On a steered drive unit, an 8 mm motor cable with a 4 mm sensor cable on top must follow 200 degrees of swivel. They wind on a drum of 63 mm radius, turn back in a half circle and run along a fixed fence; this part supports and guides that loop on one side of the unit. From the swivel axis and the floor, the drum's flange reaches 78 mm out, the side wall stands at 202, and the tyre can rise to 168 high. A fixed plate above has its underside at 200, with two 9 mm holes 183 out and 40 to either side. The cables shouldn't bend tighter than about 55 mm, and are tied at one end of the fence. 480 a year.

The gap between tyre and plate is 32 mm, so the tray is thin: 2 mm 304, laser cut with one bend. Its floor lies at 172, 4 mm over the tyre's highest point, and leaves 26 mm for 12 mm of cable.

The upturned side is the fence. Its inner face is 182 mm from the axis, so the motor cable's centre runs at 178 there and at 67 on the drum. The half circle between them has a radius of (178 − 67) / 2 = 55.5 mm.

Two tabs on the fence enter the plate's holes and are welded there. The floor's inner edge is an arc of 96 mm radius, 18 mm clear of the drum's flange, and its corners are cut off. Pairs of 4.5 mm holes, 86 mm to either side, let one shape serve left and right; one pair takes the cable tie. A plastic trim covers the arc, which the cables cross.

The model, in CadQuery:

```python
"""Loop tray. Hangs under the bridge by its fence, about the swivel's axis, and carries the cable loop above the tyre. The cables are tied at the fence's outer end."""

import cadquery as cq

THIN = 2
PLATE = 6
THICK = 8
CLEAR = {3: 3.4, 4: 4.5, 5: 5.5, 6: 6.6, 8: 9}
BRIDGE_Z = 200
MOTOR_CABLE, TAPE_CABLE = 8, 4
LOOP_Z, LOOP_HALF, LOOP_X, LOOP_R, LOOP_CORNER, FENCE_X = 172, 121, 52, 96, (32, 25), 182
LOOP_TOP = LOOP_Z + THIN
LOOP_TABS = [(FENCE_X + THIN / 2, side * 40) for side in (-1, 1)]
LOOP_TIE_Y = 86
DRUM_TOP = LOOP_TOP + MOTOR_CABLE + TAPE_CABLE


def level(z):
    return cq.Workplane("XY", origin=(0, 0, z))


def across(x):
    """The plane at x: u is y, v is z, and it faces +x."""
    return cq.Workplane("YZ", origin=(x, 0, 0))


def facing(y):
    """The plane at y: u is x, v is z, and it faces -y."""
    return cq.Workplane("XZ", origin=(0, y, 0))


outside, (cut_x, cut_y) = FENCE_X + THIN, LOOP_CORNER

tray = (
    facing(LOOP_HALF)
    .moveTo(LOOP_X, LOOP_Z)
    .lineTo(outside - 2 * THIN, LOOP_Z)
    .tangentArcPoint((outside, LOOP_Z + 2 * THIN), relative=False)
    .lineTo(outside, BRIDGE_Z)
    .lineTo(FENCE_X, BRIDGE_Z)
    .lineTo(FENCE_X, LOOP_TOP + THIN)
    .tangentArcPoint((FENCE_X - THIN, LOOP_TOP), relative=False)
    .lineTo(LOOP_X, LOOP_TOP)
    .close()
    .extrude(2 * LOOP_HALF)
)
tray = tray.union(level(BRIDGE_Z).pushPoints(LOOP_TABS).rect(THIN, THICK + 0.5).extrude(PLATE))
tray = tray.cut(level(LOOP_Z).circle(LOOP_R).extrude(THIN))
for side in (-1, 1):
    corner = [(LOOP_X, side * (LOOP_HALF - cut_y)), (LOOP_X + cut_x, side * LOOP_HALF), (LOOP_X, side * LOOP_HALF)]
    tray = tray.cut(level(LOOP_Z).polyline(corner).close().extrude(THIN))
tray = tray.cut(
    across(FENCE_X)
    .center(0, DRUM_TOP + 2)
    .rarray(2 * LOOP_TIE_Y, 9, 2, 2)
    .circle(CLEAR[4] / 2)
    .extrude(THIN)
)

result = tray
```
